Please design the rear plate that carries a padlock's works. Origin: centre of the case's inside floor, z forward, y up.

The case has a 38 mm bore with a 2 mm corner at the floor. Two cones on the floor at (±10, −8) locate the plate; they are 4.6 mm across at z = 0.6. The plate's front lies at z = 1.6, and rivet heads need 0.6 mm behind it. It takes 1.8 mm pin tenons at (−11.5, 0.5), (−7.7, 8), (1.25, 5.1) and (10.3, 7.5), and a 5 × 1.5 mm tenon at (11, 0).

A 5.4 mm journal turns at (0, −9.5), where the key's tip must stop at z = 1.0. The key sweeps a 6.9 mm radius.

Two bolt heads, from x = ±3.4 to ±7.9 with their tops at y = 15.9, push up with 1,470 N together. They take it from the shackle's legs, 5.6 mm rods at x = ±11, by noses that reach on to x = ±10. That load must reach the case wall. A cover at z = 12.2 needs support at top and bottom, and locating.

Damp inside; 300,000 yearly.

One pressing can do all this: 1.0 mm DC01 steel from a progressive die, zinc plated.

A shelf 15.8 mm wide is bent forward at the top. Its underside is at y = 16.0, so the bolt heads meet it after 0.1 mm. It ends where the heads end, and its corners stand 0.25 mm from the case wall, which gives the pull a short way out. A 6 mm foot at the bottom clears the key's sweep by 0.8 mm. Shelf and foot both reach z = 12.2 to carry the cover, and a 6 mm tenon on the shelf locates it.

For the journal I half-shear a well, 5.5 mm across and 0.6 deep. Its floor lies at z = 1.0 and stops the key, and the peg pushed out behind stands on the case's floor, so a hard push on the key doesn't bend the plate.

The pin holes are 1.9 mm. The 4.7 mm holes fit the cones with 0.05 mm all round.

CAD program (FreeCAD, mm):

```python
"""Base plate. Carries the pins. The shelf backs the bolts' heads against the case's wall, and with the foot it carries the cover.
The half-sheared well is the journal's bearing and the key's stop; its peg stands on the case's floor.
The solid's z = 0 is the plate's rear face, 0.6 in front of the case's floor; x and y are the brief's.
The names in _Z count from the case's outer back, 1.0 behind that floor."""

import math

import FreeCAD as App
import Part
from FreeCAD import Vector

WALL = 1
DIMPLES, DIMPLE_D, DIMPLE_H = ((-10, -8), (10, -8)), 3.4, 1.2  # cones in the back that key the base plate; D: their flat top
KEY_Y = -9.5  # the key's axis
LEG_X = 11
PLAY, END_FLOAT = 0.05, 0.4
RIVET_H, BASE_T, BOLT_T, SPACER_T, LEVER_T, COVER_T = 0.6, 1, 1.5, 0.4, 0.8, 1
CODE = (4.8, 6.8, 3.8, 2.8, 3.8, 5.8)  # the key's lever steps from its axis, tip first
LAYER_PLAY = END_FLOAT / (2 * len(CODE) + 3)
PITCH = SPACER_T + LEVER_T + 2 * LAYER_PLAY
BASE_Z = WALL + RIVET_H
DECK_Z = BASE_Z + BASE_T
SECOND_Z = DECK_Z + LAYER_PLAY
MAIN_Z = SECOND_Z + BOLT_T + LAYER_PLAY
SPACER_Z = MAIN_Z + BOLT_T + LAYER_PLAY
COVER_Z = SPACER_Z + len(CODE) * PITCH
BASE_D, BASE_BEND_R = 36, 0.8
SHELF_Y, SHELF_W, SHELF_TENON = 16.5, 15.8, 6  # flanges are placed by the middle of the sheet
FOOT_Y, FOOT_W = -17.7, 6
FLANGES = ((0, SHELF_W, SHELF_Y, 1), (0, FOOT_W, FOOT_Y, -1))  # x, width, y, the edge it rises from
HEEL_GUIDE_Y = 0
HEEL_GUIDE_T = 1.5
HEEL_GUIDE_TENON = 5
TENON_HOLE_D = 1.9
PIN_PLAY = 0.15
LEAD_IN = 0.4  # chamfer on the shelf's tenon, which stands this far past the cover
THROW = 3.5
STUMP_X = -0.5
STUMP_Y = 0.5
STUMP_MID = (STUMP_X + THROW / 2, STUMP_Y)
LEVER_PIN, SPRING_PIN, LINK_PIN, GUIDE_PIN = (-11.5, STUMP_Y), (-7.7, 8), (STUMP_MID[0], 5.1), (10.3, 7.5)
GUIDE_D = 5.4
JOURNAL_PLAY = 0.1


def flange(x, width, y, way, reach, t, r):
    """A flange bent forward from a plate's upper (way 1) or lower edge, with the middle of its sheet at y."""
    outer, inner = y + way * t / 2, y - way * t / 2
    bend_y = inner - way * r
    start_y = y - way * (r + t)
    side = x - width / 2

    def point(py, pz):
        return Vector(side, py, pz)

    def bend_middle(radius):
        d = radius * math.sqrt(0.5)
        return point(bend_y + way * d, r + t - d)

    edges = [
        Part.LineSegment(point(start_y, 0), point(bend_y, 0)),
        Part.Arc(point(bend_y, 0), bend_middle(r + t), point(outer, r + t)),
        Part.LineSegment(point(outer, r + t), point(outer, reach)),
        Part.LineSegment(point(outer, reach), point(inner, reach)),
        Part.LineSegment(point(inner, reach), point(inner, r + t)),
        Part.Arc(point(inner, r + t), bend_middle(r), point(bend_y, t)),
        Part.LineSegment(point(bend_y, t), point(start_y, t)),
        Part.LineSegment(point(start_y, t), point(start_y, 0)),
    ]
    profile = Part.Wire([edge.toShape() for edge in edges])
    return Part.Face(profile).extrude(Vector(width, 0, 0))


bend, reach = BASE_BEND_R + BASE_T / 2, COVER_Z - BASE_Z

blank = Part.makeBox(
    BASE_D + 1,
    SHELF_Y - FOOT_Y - 2 * bend,
    BASE_T,
    Vector(-(BASE_D + 1) / 2, FOOT_Y + bend, 0),
)
plate = Part.makeCylinder(BASE_D / 2, BASE_T).common(blank)

for x, y in (LEVER_PIN, SPRING_PIN, LINK_PIN, GUIDE_PIN):
    plate = plate.cut(Part.makeCylinder(TENON_HOLE_D / 2, BASE_T, Vector(x, y, 0)))
for x, y in DIMPLES:
    plate = plate.cut(Part.makeCylinder(DIMPLE_D / 2 + DIMPLE_H - RIVET_H + PLAY, BASE_T, Vector(x, y, 0)))
slot_l, slot_w = HEEL_GUIDE_TENON + PIN_PLAY, HEEL_GUIDE_T + PIN_PLAY
plate = plate.cut(
    Part.makeBox(slot_l, slot_w, BASE_T, Vector(LEG_X - slot_l / 2, HEEL_GUIDE_Y - slot_w / 2, 0))
)

peg = Part.makeCylinder((GUIDE_D + JOURNAL_PLAY) / 2, RIVET_H, Vector(0, KEY_Y, -RIVET_H))
plate = plate.fuse(peg).cut(peg.translated(Vector(0, 0, BASE_T)))

for row in FLANGES:
    plate = plate.fuse(flange(*row, reach, BASE_T, BASE_BEND_R))

half, back, top = SHELF_TENON / 2, SHELF_Y - BASE_T / 2, reach + COVER_T + LEAD_IN
tenon = Part.Face(
    Part.makePolygon(
        [
            Vector(-half, back, reach),
            Vector(half, back, reach),
            Vector(half, back, top - LEAD_IN),
            Vector(half - LEAD_IN, back, top),
            Vector(-half + LEAD_IN, back, top),
            Vector(-half, back, top - LEAD_IN),
            Vector(-half, back, reach),
        ]
    )
).extrude(Vector(0, BASE_T, 0))

result = plate.fuse(tenon).removeSplitter()
Part.show(result)
```
